The lower arm of a palletizing robot is a box with two steel side plates, 7.94 mm thick and 96 mm deep. This piece closes its rear.

- Distances run along the arm from the shoulder axis.
- The sides' inner faces are 74.1 mm apart up to 500 mm. From there each ramps outward by 15 mm over the next 45 mm.
- The sides' shoulder end is round, 88 mm in radius about the axis. From it they taper to their 96 mm depth at 150 mm.
- The piece's outer face lies 44 mm from the arm's centre line, 4 mm inside the sides' edges from 150 mm on, and deeper between them nearer the shoulder. A like wall closes the front.
- A cross wall at -64 mm must be covered.
- Beyond 550 mm the next link's tail swings past.
- Loads on the box: 1000 N m of twist, 1900 N m of bending.
- 150 a year, used indoors.

Closing the box is what makes it stiff in twist. The walls enclose about 82 x 83 mm, so 1000 N m gives a shear flow of 73 N/mm, or 15 MPa in a 4.76 mm plate. Without this plate the section would be an open channel, which is far softer in twist.

The plate is S235, laser-cut flat and welded along both long edges. It is 74.1 mm wide up to 501 mm and then widens by a third of a millimetre a side for each millimetre, following the ramps. Starting the flare 1 mm late leaves about 0.3 mm a side there, so the plate drops in between bent sides.

It runs from -68 to 540 mm. The first end passes the cross wall by 4 mm and stays 8 mm inside the sides' round edge. The other stops short of the swinging tail. No bends or holes are needed.

CAD program (CadQuery, mm):

```python
"""Arm web."""

from math import atan2, degrees, radians, tan
import cadquery as cq

T5 = 4.76
T8 = 7.94
ARM_W = 45
FLARE_FROM = 500
FLARE_TO = 545
FORK_W = 60
ARM_WEB_FROM = -68
ARM_WEB_TO = 540
FLARE = degrees(atan2(FORK_W - ARM_W, FLARE_TO - FLARE_FROM))


def between_sides(start, end):
    """The corners along one side of a plate that fills the lower arm from start, through the flare, to end."""
    half, slope = ARM_W - T8, tan(radians(FLARE))
    return [(start, half), (FLARE_FROM + 1, half), *((u, half + (min(u, FLARE_TO + 1) - FLARE_FROM - 1) * slope) for u in sorted({min(end, FLARE_TO + 1), end}))]


def mirrored(side):
    return [(u, -w) for u, w in side] + side[::-1]


result = (
    cq.Workplane("XY")
    .polyline(mirrored(between_sides(ARM_WEB_FROM, ARM_WEB_TO)))
    .close()
    .extrude(T5)
)
```
